Any one of seven pushes must release a breaker's latch through this bar, which crosses three live poles at x = 0 and ±35 mm. From its axis (y toward the line end, z out), a screw in each pole pushes toward the line end at z = 21, and a striker in each pole pushes the opposite way about 12 mm below the axis. A test button pushes inward at x = −25.2, y = 8. The latch's two tails stand at x = ±15.25 on a steel catch, 32 x 6 x 1.5 mm, whose top edge is at z = 10; they press with 36 N, or 73 N in a fault, and let go after 5 degrees. The latch's return spring, 5.5 mm across in 0.4 mm wire, bears on the bar's line side at x = 0, z = 21.25 and turns it back. The bar turns up to 18 degrees in 7.2 mm seats in two plates at x = ±16.2 to ±18.2. It also passes 8 mm openings in the pole walls, at x = ±19.4 to ±22.5, where little gas may cross. 100,000 a year.

Since the bar touches live parts of all three poles, it has to insulate over its whole length. I mould it in BMC, by compression, round the steel catch. The latch's tails then rub on hardened steel, and the catch can't work loose.

The shaft is 7 mm thick. At each pole a flat paddle, 2.5 mm thick, reaches up past the screw, and a finger reaches down to the striker. Pushes from opposite sides, above and below the axis, therefore turn the bar the same way. A short lever on the line side takes the button.

Between the plates a thicker block holds the catch. Above the block, a small cone on the middle paddle's line side centres the latch's return spring. Collars 11 mm across stand beside the 8 mm wall openings and mask them against gas. The parting plane runs through the axis, along the paddles, so the tool needs no slides.

The model, in build123d:

```python
"""Trip bar, in the breaker's axes: the bar's own axis, the brief's datum, lies at y = -42, z = 40."""

from build123d import *

PITCH = 35
POLES = (-PITCH, 0, PITCH)
SHEET = 1.5
LATCH = (-26, 50)
FRAME_X = 16.2
STEP = (-22, 57.5)
ADJUSTER_Z = 61
POLE_Z = (19, 26)
TRIP_BAR = (-42, 40)
TRIP_BAR_R = 3.5
PADDLE_T = 2.5
CATCH_Z = LATCH[1]
LATCH_WEB = 7.5
LATCH_PEG = (4.2, 0.85)
LATCH_SPRING_Z = STEP[1] + LATCH_WEB / 2
STEM = (-25.2, -34)
TEST_LEVER = 11


def outline(corners, radius=0):
    """A polygon; a corner's third number is its own radius."""
    with BuildSketch(mode=Mode.PRIVATE) as sketch:
        points = [c[:2] for c in corners]
        area = sum(a[0] * b[1] - a[1] * b[0] for a, b in zip(points, points[1:] + points[:1]))
        Polygon(*(points if area > 0 else points[::-1]), align=None)
        for x, y, r, *_ in [(*c, radius) for c in corners]:
            if r:
                fillet(sketch.vertices().sort_by_distance((x, y, 0))[0], r)
    return sketch.sketch


def symmetric(half):
    return half + [(-x, *rest) for x, *rest in reversed(half) if x]


def round_piece(profile):
    """A piece about z, from (diameter, z) points."""
    with BuildPart() as piece:
        with BuildSketch(Plane.XZ):
            add(outline([(0, profile[0][1]), *[(d / 2, z) for d, z in profile], (0, profile[-1][1])]))
        revolve(axis=Axis.Z)
    return piece.part


def double_ended(half):
    return round_piece([(d, -z) for d, z in reversed(half)] + half)


def make_catch():
    with BuildPart() as catch:
        with BuildSketch(Plane.XZ.offset(-TRIP_BAR[0])), Locations((0, CATCH_Z - 3)):
            RectangleRounded(2 * FRAME_X - 0.4, 6, 0.3)
        extrude(amount=SHEET / 2, both=True)
    return catch.part


(y, z), d = TRIP_BAR, 2 * TRIP_BAR_R
with BuildPart() as bar:
    with Locations(Pos(0, y, z) * Rot(Y=90)):  # shaft with two collars
        add(double_ended([(d, 23.7), (d + 4, 23.8), (d + 4, 25.4), (d, 25.5), (d, PITCH + 7)]))
    with BuildSketch(Plane.XZ.offset(-y)):  # paddles for the screws, fingers for the strikers
        with Locations(*[(x, 0) for x in POLES]):
            add(outline(symmetric([(5, POLE_Z[1] + 0.7), (5.5, z), (4.5, ADJUSTER_Z + 5)]), 1))
    extrude(amount=PADDLE_T / 2, both=True)
    with Locations((0, y, (z + CATCH_Z + 1.5) / 2)):  # seat of the catch
        Box(25, SHEET + 3, CATCH_Z + 1.5 - z)
    with Locations((0, y + PADDLE_T / 2, LATCH_SPRING_Z)):
        Cone(LATCH_PEG[0] / 2, 1.7, 3, rotation=(-90, 0, 0), align=(Align.CENTER, Align.CENTER, Align.MIN))
    with BuildSketch(Plane.XZ.offset(-y)), Locations((STEM[0] - 0.8, z + 1.5)):  # test lever
        Rectangle(5.4, 4.2)
    with BuildSketch(Plane.XZ.offset(-y - TEST_LEVER)), Locations((STEM[0] - 0.8, z + 2.2)):
        Rectangle(5, 2.4)
    loft()
    add(make_catch(), mode=Mode.SUBTRACT)

result = bar.part
```
